A belt tensioner hangs under an aluminium plate and needs something to hold it at the right height.

From the plate's underside, the tensioner's 25 mm collar must sit 32 mm down and the belt's centre runs 45 mm down. One M8 screw comes up from below through the tensioner's eccentric hub and into the plate, and clamps the stack with about 15 kN. The mechanic swings the hub round this screw to tighten the belt, then locks it. The belt pushes sideways with up to 100 N. The place is indoors but dusty, and nothing else stands within 20 mm of the screw. Quantity: 200 a year.

The clamped stack must not rock. The belt's push makes 100 N x 45 mm = 4.5 N m. A sleeve 16 outside and 9 inside, pressed with 15 kN, only starts to open at one edge at about 39 N m, so it stays shut.

Its end presses on the aluminium with 15 kN / 137 mm² = 109 MPa, which the plate can bear. A much thinner sleeve would start to dent it.

The shape is a plain tube 32 long, made from 16 mm bright bar, so that only facing and drilling remain. Free-cutting steel suits that, and zinc keeps off rust. The 9 mm hole clears the screw. Square ends matter most, since they set how straight the idler hangs.

CAD program (OpenSCAD, mm):

```openscad
// Idler post. It stands on the tensioner's collar at z = 0, and the plate's underside lies on its top, at z = 32.

$fn = 96;

IDLER_W = 22;
IDLER_POST_D = 16;
PULLEY_HUB = 8;
PULLEY_FACE = 17;
PULLEY_FLANGE = 1.5;
PULLEY_L = PULLEY_HUB + PULLEY_FACE + 2 * PULLEY_FLANGE;
BED_Z = 106;
BED_T = 35;
BED_TOP = BED_Z + BED_T;
CAP_SPIGOT = 2;
SHOULDER_Z = BED_TOP - CAP_SPIGOT;
SCREW_JOURNAL = 32;
PULLEY_Z = [for (k = [0:2]) SHOULDER_Z - SCREW_JOURNAL - k * PULLEY_L];  // heights over the floor: on top of two stacked pulleys, between them, and under them
BELT_Z = [for (k = [0:1]) PULLEY_Z[k] - PULLEY_HUB - PULLEY_FLANGE - PULLEY_FACE / 2];  // middles of the upper belt and of the lower one, which the tensioner presses on
IDLER_Z = BELT_Z[1] + IDLER_W / 2 + 2;
IDLER_POST_L = BED_Z - IDLER_Z;
bore = 9;  // M8 clearance
d = IDLER_POST_D;
length = IDLER_POST_L;
eps = 0.01;

module tube() {
    difference() {
        cylinder(d = d, h = length);
        translate([0, 0, -eps])
            cylinder(d = bore, h = length + 2 * eps);
    }
}

tube();
```
